- Upright pivot of a robot's free-turning wrist. It joins the turning fork to two bearings in a fixed base and drives an encoder.
- Datum: the top face of the upper bearing; up is positive.
- Bearings: 8 bore, 6 wide, inner rings 11.5 across. The upper lies from 0 to −6, the lower from −12 to −18.
- The fork's floor lies from +1 to +11 and has a 10 mm bore. The shaft must turn with it. There is 5 mm of free room above.
- The encoder hangs below −18 and grips a 5 mm shaft between 3 and 10 below that face. Its top has a recess round the shaft, 16 across and 2.5 deep.
- Loads: 106 N downward, and a 90 N side push acting at +42.
- No lubrication after assembly, indoor air. Three a year.

Every neighbour lies on one line, so the shaft is a single turned piece that steps down from top to bottom and goes in from above. I take 303 stainless: it turns well and needs no coating on its fits.

A 10.04 seat is pressed through the fork's floor until a head of 14 × 2 lands on top and sets the depth. The press carries the weight: even 20 MPa of pressure on 314 mm² grips with about 630 N at a friction of 0.1. The seat runs on to 0, where its shoulder rests on the upper inner ring and holds the fork 1 mm clear.

The journal is 8 mm through both bearings. The side push bends it by 90 × 45 = 4.05 N m at the upper one, or 81 MPa. A groove at −18 takes a circlip under the lower bearing, so the wrist cannot lift out. Below it a 5 mm tail reaches 9 past the bearing, for the encoder.

CAD program (OpenSCAD, mm):

```openscad
// Yaw shaft.

$fn = 96;

BEARING_698 = [8, 19, 6];  // bore, outside, width
CIRCLIP_8 = [7.6, 0.8, 3.2, 1.5];  // DIN 471: groove, thickness, lug, back
PLATFORM_T = 14;
BASE_T = 13;
BASE_SPIGOT = 5;
BASE_TOP = PLATFORM_T / 2 + BASE_T;
FORK_FLOOR = 10;
FORK_GAP = 1;
PIN_TAIL = [5, 9];
YAW_HEAD = [14, 2];
YAW_SEAT = 10;
BASE_FOOT = PLATFORM_T / 2 - BASE_SPIGOT;
CHAMFER = 0.3;

// Pressed into the fork's floor. The top face of the upper bearing, the brief's datum, lies at z = 20; up is +z.
module yaw_shaft() {
    floor_z = BASE_TOP + FORK_GAP + FORK_FLOOR;
    tail_z = BASE_FOOT - PIN_TAIL[1];
    bore_z = BASE_FOOT - 2;
    head_z = floor_z + YAW_HEAD[1];
    groove_z = BASE_FOOT - CIRCLIP_8[1] - 0.1;

    tail_r = PIN_TAIL[0] / 2;
    bore_r = BEARING_698[0] / 2;
    groove_r = CIRCLIP_8[0] / 2;
    seat_r = (YAW_SEAT + 0.04) / 2;
    head_r = YAW_HEAD[0] / 2;

    rotate_extrude()
        polygon([
            [0, tail_z],
            // tail
            [tail_r - CHAMFER, tail_z],
            [tail_r, tail_z + CHAMFER],
            [tail_r, bore_z],
            // bearings, with the DIN 471 groove
            [bore_r - CHAMFER, bore_z],
            [bore_r, bore_z + CHAMFER],
            [bore_r, groove_z],
            [groove_r, groove_z],
            [groove_r, BASE_FOOT],
            [bore_r, BASE_FOOT],
            [bore_r, BASE_TOP],
            // seat in the fork
            [seat_r - CHAMFER, BASE_TOP],
            [seat_r, BASE_TOP + CHAMFER],
            [seat_r, floor_z],
            // head
            [head_r, floor_z],
            [head_r, head_z - CHAMFER],
            [head_r - CHAMFER, head_z],
            [0, head_z]
        ]);
}

yaw_shaft();
```
